- Front plate of a dispensing robot's lifting slide. Nozzle holder and tube holder are fixed to it.
- Datum: centreline, the lower pair of the slider's threads, and the slider's front face.
- Slider: M5 threads, 13 deep, at ±47.5, heights 0 and 36, in ears 42 to 55 from the centreline.
- It must also mount 72 mm lower, for low ware.
- Nozzle holder in front: M4 screws at ±31, height 33, and on the centreline at −20, −40 and −60.
- Tube holder: stands on the top edge, at height 120; M4 screws from above at ±37.5, 5 mm ahead of the slider's face.
- Load: 2 kg at the nozzle, 33 ahead and 142 below the datum, accelerated sideways at 9 m/s².
- Splashed and wiped daily. 300 a year.

Strength doesn't decide here: 20 N on a 33 mm arm stresses a plate of this width by less than 1 MPa. The threads do. The tube holder's M4 screws go down into the top edge, and 10 mm thickness leaves 3 mm on each side of them.

The width of 110 mm matches the ears, and 200 mm of height reaches from 20 mm below the lowest nozzle-holder screw to the tube holder's seat. For the lower mounting I repeat the four M5 holes 72 mm higher up. All eight are counterbored 5.2 mm, so the front stays flat to wipe, and 4.8 mm is left under the heads.

I mill it from 6061: outline and all front holes in one clamping, so that the nozzle holder's threads are true to the slider's. Then the back is faced off, and the two edge threads are tapped in a jig. There are no dowels, so its squareness is set by hand within the M5 holes' play.

CAD program (CadQuery, mm):

```python
"""Tool plate. x runs from the centreline, y up from the lower edge, which lies 80 below the datum, and z forward from the slider's face.
The heights in the constants count from the bench, where the datum is at 440."""

import math
import cadquery as cq

SIDES = (1, -1)
PITCH = {3: 0.5, 4: 0.7, 5: 0.8, 6: 1, 10: 0.75}  # M10 is a fine thread
CLEARANCE = {3: 3.4, 4: 4.5, 5: 5.5, 6: 6.6}
COUNTERBORE = {3: 6, 4: 8, 5: 10}
SINK = {3: 3.2, 4: 4.2, 5: 5.2}  # counterbore depth that hides a cap head
DRILL_POINT = 140
PLATE_T, TOOL_W, TOOL_ZS, TOOL_SCREW_X, TOOL_SCREW_ZS, TOOL_SPARE_ZS = 10, 110, (360, 560), 47.5, (440, 476), (512, 548)
HOLDER_SCREWS = ((31, 473), (-31, 473), (0, 420), (0, 400), (0, 380))
MAST_SCREW_X = 37.5


def point_of(d):
    return d / 2 / math.tan(math.radians(DRILL_POINT / 2))


def tapped(point, m, deep):
    """A blind thread: the core hole runs two pitches further and ends in the drill's point."""
    core, end = m - PITCH[m], deep + 2 * PITCH[m]
    return (
        cq.Workplane("XY", origin=point)
        .polyline([(0, 0), (m / 2, 0), (m / 2, -deep), (core / 2, -deep), (core / 2, -end), (0, -end - point_of(core))])
        .close()
        .revolve(360, (0, 0, 0), (0, 1, 0))
    )


low = TOOL_ZS[0]
height = TOOL_ZS[1] - low

plate = (
    cq.Workplane("XY")
    .box(TOOL_W, height, PLATE_T, centered=(True, False, False))
    .edges("|Z")
    .fillet(1)
    .faces(">Z")
    .workplane(origin=(0, 0, PLATE_T))
    .pushPoints([(s * TOOL_SCREW_X, z - low) for s in SIDES for z in TOOL_SCREW_ZS + TOOL_SPARE_ZS])
    .cboreHole(CLEARANCE[5], COUNTERBORE[5], SINK[5])
    .faces(">Z")
    .workplane(origin=(0, 0, PLATE_T))
    .pushPoints([(x, z - low) for x, z in HOLDER_SCREWS])
    .hole(4)
)
for s in SIDES:
    plate = plate.cut(tapped((s * MAST_SCREW_X, height, PLATE_T / 2), 4, 7))

result = plate
```
